The inner bead of a robot's rubber tyre has to be clamped to its rim so that the tyre can be changed; four wheels on each of 50 robots make 200 a year. Take the rim's inner end face as the datum. The rim's barrel is 45 mm outside and 41 mm inside, with six 1.75 mm pilot holes, 8.5 mm deep, on a 40 mm circle, in 4.8 mm bosses that stand along the barrel's inside and end flush with the datum. The bead has a 48 mm bore and is 2.7 mm thick. It lies against a loose spacer ring whose face is 2.15 mm inside the datum, and it should be squeezed by 0.55 mm. Beyond the bead the tyre's wall starts at 52.4 mm across. Fixed screw heads pass 9.5 mm outside the datum. The wheel drives with up to 0.8 N m in dust and grit.

The squeeze must not depend on how hard someone turns the screws, so the ring seats flat on the rim's end. Its flange then stops 2.15 mm from the spacer, and the 2.7 mm bead is squeezed by exactly 0.55 mm.

The flange is 2.5 mm thick and 52 mm across, which covers 2 mm of the bead and stays inside the tyre's wall. A skirt 48 mm outside fills the bead's bore and centres the tyre. Its 45.4 mm bore slides over the barrel. It's 1.7 mm long and so ends 0.45 mm short of the spacer: only rubber is clamped.

Six eyes, 5 mm across with 2.5 mm holes, take 2.2 mm tapping screws. With their heads they stand under 5 mm off the datum, well clear of the fixed ones. Nylon powder printing makes skirt, flange and eyes in one tough piece without supports or a mould.

CAD program (FreeCAD, mm):

```python
"""Back ring. The origin is on the wheel's axis in the tyre's middle: the rim's inner end face, the datum, is at z = -11, and outside it is toward -z."""

import math
import FreeCAD as App
import Part
from FreeCAD import Vector

PLAY = 0.2
TAPPING_CLEAR = 2.5
SEAT_R, FLANGE_R, FLANGE_Z, RIM_Z = 24, 26, 11, 13.5  # 1.9 inch bead seat
BARREL_R = 22.5
BARREL_IN = 20.5
SKIRT = 1.7
SPOKES = 6
BEAD_SCREW_R, BEAD_BOSS_D = 20, 5
Z = Vector(0, 0, 1)


def rod(points, along, d, length):
    """Cylinders that start at the points."""
    return [Part.makeCylinder(d / 2, length, p, along) for p in points]


def turned(points):
    """A profile in (radius, z), revolved about z."""
    corners = [Vector(r, 0, z) for r, z in points]
    profile = Part.Face(Part.makePolygon(corners + corners[:1]))
    return profile.revolve(Vector(0, 0, 0), Z, 360)


def around(radius, count, start=0):
    return [(radius * math.cos(a), radius * math.sin(a)) for a in (math.radians(start + 360 * k / count) for k in range(count))]


back = turned([(BARREL_IN, -RIM_Z), (FLANGE_R - 0.5, -RIM_Z), (FLANGE_R, 0.5 - RIM_Z), (FLANGE_R, -FLANGE_Z), (SEAT_R, -FLANGE_Z), (SEAT_R, SKIRT - FLANGE_Z), (BARREL_R + PLAY, SKIRT - FLANGE_Z), (BARREL_R + PLAY, -FLANGE_Z), (BARREL_IN, -FLANGE_Z)])
screws = [Vector(x, y, -RIM_Z) for x, y in around(BEAD_SCREW_R, SPOKES)]
back = back.multiFuse(rod(screws, Z, BEAD_BOSS_D, RIM_Z - FLANGE_Z)).removeSplitter()
back = back.cut(rod(screws, Z, TAPPING_CLEAR, RIM_Z - FLANGE_Z)).removeSplitter()

result = back
Part.show(result)
```
